At each corner of a small robot a wheel shaft runs in two posts, with a gear between them. You have the outboard post.

Set z = 0 at the gear's flat outer face, on the shaft's axis, with z outward and y up. The shaft is 3 mm across and turns at 200 rpm. The gear, 23.5 mm across, pushes endwise against you, and should have 0.15 mm of play on your side. Its face carries a gate mark up to 0.5 mm high, between 4 and 5 mm from the axis, which must touch nothing.

The deck above takes your top at y = 26.3, with one 3 mm tapping screw from above at z = 5.85. It locates a flat back at z = 0.75 and a foot 11 mm wide. When a hand leans on the robot, the shaft presses up on you with 40 N. Yearly need: 80,000.

The gear's thrust and its gate mark share one face, so the post touches that face only near the shaft. A collar 6 mm across and 0.6 mm high stands on the flat back and leaves the 0.15 mm of play. It ends 3 mm from the axis, inside the gate's ring, and the back itself passes the mark with 0.1 mm to spare once that play is taken up.

The post is ABS, 1.8 mm thick, and widens from 6.6 mm at the shaft to 11 mm at the foot. With the collar and a 3 mm boss outboard, the bore is 5.4 mm long, and 4.8 mm of it bears between the lead-ins: 40 / (3 x 4.8) = 2.8 N/mm², low enough to run without a bush.

The 40 N pushes the foot against the deck, so the single screw does not carry it. Two gussets 20 mm long stiffen the post over most of its height. A slide forms the foot and its 2.4 mm screw hole.

CAD program (build123d, mm):

```python
"""Straight post. z = 0 is its flat back, 0.75 outboard of the gear's outer face."""

import math
from build123d import *

AXLE_Z = 17.5
OUTPUT_FACE = 2
ORANGE_OUT = OUTPUT_FACE / 2
END_PLAY = 0.15
SHAFT_D = 3
BORE_PLAY = 0.15
LEAD_IN = 0.3
DRAFT = 1
WALL = 1.8
STRAIGHT_OUT = 1.75
PLATE_UP = 24
BOSS_D = 6
BOSS_LONG = 3
FOOT_OFF = 3.3
FOOT_WIDE, FOOT_BOSS_D, FOOT_BOSS_LONG = 11, 6, 6.2
GUSSET_X, GUSSET_THICK, GUSSET_HIGH = 3.5, 1.3, 3
POST_NOSE_D = 6.6
POST_COLLAR = STRAIGHT_OUT - ORANGE_OUT - END_PLAY  # it takes the orange gear's thrust, and leaves room for its gate
SKID_LONG, SKID_WIDE, SKID_ANGLE = 18, 4.8, 39
PILOT_D = 2.4
DECK_Z = 43
CHANNEL = 0.8
FOOT_UP, FOOT_REACH = DECK_Z + CHANNEL - AXLE_Z, FOOT_OFF + FOOT_BOSS_D / 2 + 0.3
UP = (Align.CENTER, Align.CENTER, Align.MIN)
DOWN = (Align.CENTER, Align.CENTER, Align.MAX)


def polar(radius, degrees):
    return radius * math.cos(math.radians(degrees)), radius * math.sin(math.radians(degrees))


def bore(d, z0, z1, lead=LEAD_IN):
    """A hole along z with a lead-in at both mouths."""
    r = d / 2
    with BuildPart() as tool:
        with BuildSketch(Plane.XZ):
            Polygon((0, z0), (r + lead, z0), (r, z0 + lead), (r, z1 - lead), (r + lead, z1), (0, z1), align=None)
        revolve()
    return tool.part


def pilot(d, long, lead=LEAD_IN):
    """A cored hole with a lead-in, from its mouth at z = 0."""
    with BuildPart() as tool:
        Cylinder(d / 2, long, align=UP)
        Cone(d / 2 + lead, d / 2, lead, align=UP)
    return tool.part


def sole(play=0.0, longer=0.0):
    """The outline of a foot, with y = 0 at the flat back of its plate or post."""
    half, side = (FOOT_WIDE + play) / 2, WALL + longer
    with BuildSketch() as s:
        with BuildLine():
            Polyline((0.3 - half, side + 1.5), (-half, side), (-half, 0), (half, 0), (half, side), (half - 0.3, side + 1.5))
            ThreePointArc((half - 0.3, side + 1.5), (0, side + FOOT_REACH + play), (0.3 - half, side + 1.5))
        make_face()
    return s.sketch


def foot(gusset_long, gusset_lean=0.0):
    """The screw foot of a plate or post: a half-round flange, a boss under it and two gussets."""
    slope = math.tan(math.radians(DRAFT))
    with BuildPart() as p:
        with BuildSketch(Plane.XZ.offset(-FOOT_UP)):
            add(sole())
        extrude(amount=FOOT_UP - PLATE_UP)
        with BuildSketch(Plane.XZ.offset(-FOOT_UP)):
            with Locations((0, WALL + FOOT_OFF)):
                Circle(FOOT_BOSS_D / 2)
            Polygon((-GUSSET_X, 0), (GUSSET_X, 0), (GUSSET_X, WALL + 2), (FOOT_BOSS_D / 2 - 0.1, WALL + FOOT_OFF), (-FOOT_BOSS_D / 2 + 0.1, WALL + FOOT_OFF), (-GUSSET_X, WALL + 2), align=None)
        extrude(amount=FOOT_BOSS_LONG)
        with BuildSketch(Plane.YZ):
            under_boss = FOOT_UP - FOOT_BOSS_LONG
            Polygon((under_boss, WALL), (under_boss + 2 * slope * FOOT_REACH, WALL + FOOT_REACH), (under_boss, WALL + FOOT_REACH), align=None)
        extrude(amount=FOOT_WIDE, both=True, mode=Mode.SUBTRACT)
        for way in (-1, 1):
            with BuildSketch(Plane(origin=(way * GUSSET_X, FOOT_UP - 1, 0), x_dir=(-way * gusset_lean, -1, 0), z_dir=(-1, way * gusset_lean, 0))):
                Polygon((0, 0.5), (gusset_long, 0.5), (gusset_long, WALL + 0.3), (1, WALL + GUSSET_HIGH), (0, WALL + GUSSET_HIGH), align=None)
            extrude(amount=GUSSET_THICK / 2, both=True)
        with Locations(Plane.XZ.offset(-FOOT_UP)):
            with Locations((0, WALL + FOOT_OFF)):
                add(pilot(PILOT_D, FOOT_BOSS_LONG), mode=Mode.SUBTRACT)
    return p.part


def bearing_boss(long=BOSS_LONG):
    with BuildPart() as p:
        with BuildSketch(Plane.XY.offset(WALL)):
            Circle(BOSS_D / 2)
        extrude(amount=long, taper=DRAFT)
    return p.part


skid = 0
collar = POST_COLLAR

with BuildPart() as p:
    with BuildSketch():
        Circle(POST_NOSE_D / 2)
        Polygon((-POST_NOSE_D / 2, 0), (POST_NOSE_D / 2, 0), (FOOT_WIDE / 2, PLATE_UP), (-FOOT_WIDE / 2, PLATE_UP), align=None)
        if skid:
            x, y = polar(SKID_LONG, -SKID_ANGLE)
            SlotCenterPoint((skid * x / 2, y / 2), (skid * x, y), SKID_WIDE)
    extrude(amount=WALL)
    add(foot(20, 0.06))
    add(bearing_boss())
    if collar:
        Cylinder(BOSS_D / 2, collar, align=DOWN)
    add(bore(SHAFT_D + BORE_PLAY, -collar, WALL + BOSS_LONG), mode=Mode.SUBTRACT)

result = p.part
```
